We need a hose connection for the small oil bellows in a prosthetic hand, 320 a year.

Datum: the outer face of the bracket that holds the bellows. The bellows' end fitting sits behind the bracket, with its key in a 4.3 mm wide open slot. Its M3 × 0.5 thread starts 0.1 mm below the face and ends 4.8 mm below it. Your part must also pull the fitting against the bracket, and a spanner reaches it only from the side.

The hose is polyurethane, 1.6 mm bore and 2.5 mm outside. It is bound with five turns of 0.3 mm wire. An elastic band with a 6.3 mm hole hooks over the part close to the bracket.

In the tightest place, two of these face each other between brackets 9.4 mm apart and mustn't touch. Pressure reaches 15 bar, in clear synthetic oil, with sweat outside.

Half of 9.4 mm leaves 4.7 mm to stand out, and every length follows from that. I use 4.6: a 1.2 mm hexagon and a 3.4 mm barb.

The hexagon is 5.5 mm across flats. It bridges the 4.3 mm slot and so clamps the fitting, takes a spanner from the side and holds the band. The thread reaches 4.8 mm deep, the full depth of the fitting, with an undercut below the head. It goes in with thread sealant, which alone keeps the oil in: the hexagon seats on the slotted bracket, not on the fitting.

The barb is 2.3 mm with a square back. Behind it, a 1.8 mm neck is 1.85 mm long, enough for five turns of wire at 1.5 mm. At 15 bar the hose is pushed off with π/4 × 2.3² × 1.5 = 6 N. The 1.1 mm bore leaves 0.35 mm of wall in the neck.

It is turned from brass hexagon bar, which cuts cleanly at this size, and nickel-plated against sweat.

The model, in build123d:

```python
"""Nipple."""

from collections import namedtuple
from build123d import *

LEAD_IN = 0.3
PORT = 3
Nipple = namedtuple("Nipple", "thread flats collar barb neck length bore")
NIPPLE = Nipple(4.8, 5.5, 1.2, 2.3, 1.8, 3.4, 1.1)
BARB_NECK = 1.85
BARB_LAND = 0.2
RELIEF_W, RELIEF_D = 0.9, 2.3  # undercut of an M3 thread


def turned(points):
    """A solid of revolution about z through (radius, z) points."""
    with BuildPart() as part:
        with BuildSketch(Plane.XZ):
            with BuildLine():
                Polyline(*points, close=True)
            make_face()
        revolve(axis=Axis.Z)
    return part.part


def barb_profile(size, start):
    """A neck for the wire, a square back that bites into the hose, and a cone to push it on."""
    back = start + BARB_NECK
    return [(size.neck / 2, start), (size.neck / 2, back), (size.barb / 2, back), (size.barb / 2, back + BARB_LAND), (size.neck / 2 - 0.1, start + size.length)]


def make_port_plug(size=NIPPLE):
    """The hexagon, for a spanner from the side, and the thread below it; the fitting's key, in the bracket's slot, holds against the spanner."""
    with BuildPart() as plug:
        with BuildSketch():
            RegularPolygon(size.flats / 2, 6, major_radius=False)
        extrude(amount=size.collar)
        add(turned([(0, -size.thread), (PORT / 2 - LEAD_IN, -size.thread), (PORT / 2, LEAD_IN - size.thread), (PORT / 2, -RELIEF_W),
                    (RELIEF_D / 2, -RELIEF_W), (RELIEF_D / 2, 0), (0, 0)]))
    return plug.part


size = NIPPLE

with BuildPart() as nipple:
    add(make_port_plug(size))
    add(turned([(0, size.collar), *barb_profile(size, size.collar), (0, size.collar + size.length)]))
    Hole(size.bore / 2)

result = nipple.part
```
